This part carries one motor of a racing quadcopter and is the piece that breaks in crashes. Datum: frame centre, x right, y rear.

- Clamped in a 5 mm gap between two plates by M3 screws at (10, 24) and (0, 24). The mirror-image neighbour shares the second screw and the gap.
- Plate edge, to be matched flush: radius 6.3 round the first screw, then a 6 mm hollow into y = 29 at x = 4.4.
- A 2 mm upright strip, centred on x = 10, ends at y = 18.5. It must stop the part in place.
- Slides in along y, past a neighbour's end standing up to 0.6 mm high.
- Motor axis at (65.5, 65.8): four M3 holes on a 16 mm circle, body 28 mm across, 6 mm shaft clip below.
- Thrust 20 N upward.
- One spare must fit all four corners.
- 4,000 a year, at low cost.

The gap sets the thickness at 5 mm. Phenolic laminate meets the price but is too springy for a racer, so the arm is cut from woven 0/90 carbon and epoxy plate, with one fibre direction along the shank. That costs more a piece; routing from both sides still needs no tooling.

- **Root:** a half lap 2.5 mm deep lets two arms share the middle screw. Turned over, the same piece serves the other hand. A ramp 2 mm long and 0.6 mm deep carries the tongue over its neighbour.
- **Location:** holes of 3.03 mm fit the screws closely. A 2.05 mm fork straddles the strip, and its flat bottom stops the arm with 0.05 mm to spare.
- **Shank:** 8.6 mm wide at the root, tapering to 7.4 mm as the moment falls. At the root, 20 N x 61.5 mm / 34.7 mm³ gives 35 MPa. Phenolic laminate would bear that, at 130 MPa, but with its 7 GPa the motor lifts about 2.5 mm. That is 8 N/mm, on which some 35 g of motor and propeller swing at about 75 Hz, where the flight controller is busy steering. Carbon plate, at about 55 GPa along its fibres, bears several hundred MPa, lifts about 0.3 mm and swings above 200 Hz.
- **Pad:** three motor holes are used. The fourth side is open, with a 6.4 mm notch for the shaft clip. A tip reaches 14.8 mm from the axis lengthwise, just past the motor body, to take knocks before it does.

CAD program (CadQuery, mm):

```python
"""Arm. One arm serves all four corners: turned over, its tongue laps its neighbour's. The four of a frame come from one sheet."""

import math
import cadquery as cq

PLATE_T = 2
ARM_T = 5  # woven 0/90 carbon and epoxy plate, one fibre direction along the shank (x)
M3 = 3
POST_X, POST_Y = 10, 24  # arm screw, from the frame's centre
LAPS = [(0, POST_Y), (0, -POST_Y)]
LEAD_IN = 0.3
SPINE_X = 10
END_TAB_L = 2.4
END_TAB_Y = 17.3
SPINE_L = 2 * END_TAB_Y + END_TAB_L
RELIEF_D, RELIEF_IN = 0.9, 0.3  # drilled in each square inside corner
ARM_ANGLE = 37  # from +x
ARM_REACH = 69.5  # arm screw to motor axis
ARM_CHAMFER = 0.5
ROOT_HOLE_D = M3 + 0.03  # reamed: the two screws locate the arm
MOTOR_HOLE_D = 3.1
ROOT_W, NECK_W = 8.6, 7.4  # the shank tapers
MOTOR_PCD = 16  # 16 x 16 M3 motor pattern, three of its four holes
MOTOR_HOLE_ANGLES = (45, 135, 225)
LOBE_R, SHOULDER_R, SHAFT_NOTCH_R = 4.3, 5.5, 3.2
TIP_R, TIP_CORNERS = 0.6, [(10.6, 9.8), (8.2, 11.6)]  # crash tip, from the motor axis
HOLLOW_AT, HOLLOW_R = (1, 22.1), 12  # between tip and shoulder
LOBE_BLEND_X, LOBE_BLEND_R = -14.6, 5  # neck to pad, from the motor axis
SHOULDER_BLEND_X, SHOULDER_BLEND_R = -17.2, 6
SIDE_BLEND_X, SIDE_BLEND_R = 8, 10  # root to shank, from the arm screw
END_BLEND_X, END_BLEND_R = 7.8, 8
LAP_L, LAP_PLAY = 9.8, 0.05
TONGUE_IN = 4.5  # from the screws to the tongue's inner edge
TONGUE_R = 0.8
RAMP_L, RAMP_H = 2, 0.6  # on that edge: it rides over the neighbour's tongue as the arm slides in
THROAT_X, THROAT_R = 4, 2  # tongue to fork
PRONG_R, PRONG_Y = 1.25, 15.7  # the root forks round the stiffener's end
FORK_PLAY, FORK_R = 0.05, 0.75  # its flat bottom stops the arm with its holes on the screws
EAR_R = 6.3
END_Y, END_X, END_R = 29, 4.4, 6


def turned(x, y, angle):
    c, s = math.cos(math.radians(angle)), math.sin(math.radians(angle))
    return x * c - y * s, x * s + y * c


def tangents(arcs):
    """The straight from each arc to the next, as (start, end)."""
    lines = []
    for (x0, y0, r0), (x1, y1, r1) in zip(arcs, arcs[1:] + arcs[:1]):
        heading = math.atan2(y1 - y0, x1 - x0) + math.asin((r0 - r1) / math.hypot(x1 - x0, y1 - y0))
        nx, ny = math.sin(heading), -math.cos(heading)
        lines.append(((x0 + r0 * nx, y0 + r0 * ny), (x1 + r1 * nx, y1 + r1 * ny)))
    return lines


def profile(arcs):
    lines = tangents(arcs)
    outline = cq.Workplane("XY").moveTo(*lines[0][0])
    for (_, end), (start, _) in zip(lines, lines[1:] + lines[:1]):
        outline = outline.lineTo(*end).tangentArcPoint(start, relative=False)
    return outline.close()


def on_root(x, y, r=0):
    """From the frame's axes to those of the rear right arm, whose origin is its screw and whose x runs along the shank."""
    return *turned(x - POST_X, y - POST_Y, -ARM_ANGLE), r


def on_pad(x, y, r=0):
    """From the motor axis to the arm's origin."""
    return ARM_REACH + x, y, r


MOTOR_HOLES = [on_pad(*turned(MOTOR_PCD / 2, 0, angle))[:2] for angle in MOTOR_HOLE_ANGLES]
LAP_HOLE = on_root(*LAPS[0])[:2]
TONGUE_X = -(LAP_L - LAP_PLAY) / 2
SHOULDER_X = (LAP_L + LAP_PLAY) / 2
FORK_W, FORK_Y = PLATE_T + FORK_PLAY, SPINE_L / 2 + FORK_PLAY
PRONG_IN, PRONG_OUT = (on_root(SPINE_X + side * (FORK_W / 2 + PRONG_R), PRONG_Y, PRONG_R) for side in (-1, 1))
FORK = [on_root(SPINE_X + side * (FORK_W / 2 - FORK_R), FORK_Y - FORK_R, -FORK_R) for side in (-1, 1)]
FORK_RELIEFS = [on_root(SPINE_X + side * (FORK_W / 2 - RELIEF_IN), FORK_Y - RELIEF_IN)[:2] for side in (-1, 1)]
ARM_OUTLINE = [
    on_root(TONGUE_X + TONGUE_R, POST_Y - TONGUE_IN + TONGUE_R, TONGUE_R),  # tongue
    on_root(THROAT_X, POST_Y - TONGUE_IN - THROAT_R, -THROAT_R),
    PRONG_IN, *FORK, PRONG_OUT,
    (SIDE_BLEND_X, -ROOT_W / 2 - SIDE_BLEND_R, -SIDE_BLEND_R),  # shank, lobe side
    on_pad(LOBE_BLEND_X, -NECK_W / 2 - LOBE_BLEND_R, -LOBE_BLEND_R),
    (*MOTOR_HOLES[2], LOBE_R),  # side lobe
    on_pad(0, 0, -SHAFT_NOTCH_R),  # open under the motor's shaft
    (*MOTOR_HOLES[0], LOBE_R),
    *[on_pad(*corner, TIP_R) for corner in TIP_CORNERS],
    on_pad(*HOLLOW_AT, -HOLLOW_R),
    (*MOTOR_HOLES[1], SHOULDER_R),
    on_pad(SHOULDER_BLEND_X, NECK_W / 2 + SHOULDER_BLEND_R, -SHOULDER_BLEND_R),  # shank, tip side
    (END_BLEND_X, ROOT_W / 2 + END_BLEND_R, -END_BLEND_R),
    (0, 0, EAR_R),  # flush with the plates' ear
    on_root(END_X, END_Y + END_R, -END_R),
    on_root(TONGUE_X + TONGUE_R, END_Y - TONGUE_R, TONGUE_R),
]

arm = profile(ARM_OUTLINE).extrude(ARM_T).edges("not |Z").chamfer(ARM_CHAMFER)

shoulder = cq.Plane(
    origin=(*on_root(SHOULDER_X, POST_Y)[:2], ARM_T / 2),
    xDir=(*turned(0, 1, -ARM_ANGLE), 0),
    normal=(*turned(1, 0, -ARM_ANGLE), 0),
)
half_lap = (  # half lap, with its ramp
    cq.Workplane(shoulder)
    .polyline([
        (-TONGUE_IN - RAMP_L, -2 * RAMP_H),
        (RAMP_L - TONGUE_IN, 0),
        (LAP_L, 0),
        (LAP_L, ARM_T),
        (-TONGUE_IN - RAMP_L, ARM_T),
    ])
    .close()
    .extrude(-2 * LAP_L)
)

result = (
    arm.cut(half_lap)
    .copyWorkplane(cq.Workplane("XY", origin=(0, 0, ARM_T)))
    .pushPoints([(0, 0), LAP_HOLE])
    .hole(ROOT_HOLE_D)
    .edges("%CIRCLE")
    .filter(lambda e: e.IsClosed())
    .chamfer(LEAD_IN)
    .pushPoints(MOTOR_HOLES)
    .hole(MOTOR_HOLE_D)
    .pushPoints(FORK_RELIEFS)
    .hole(RELIEF_D)
)
```
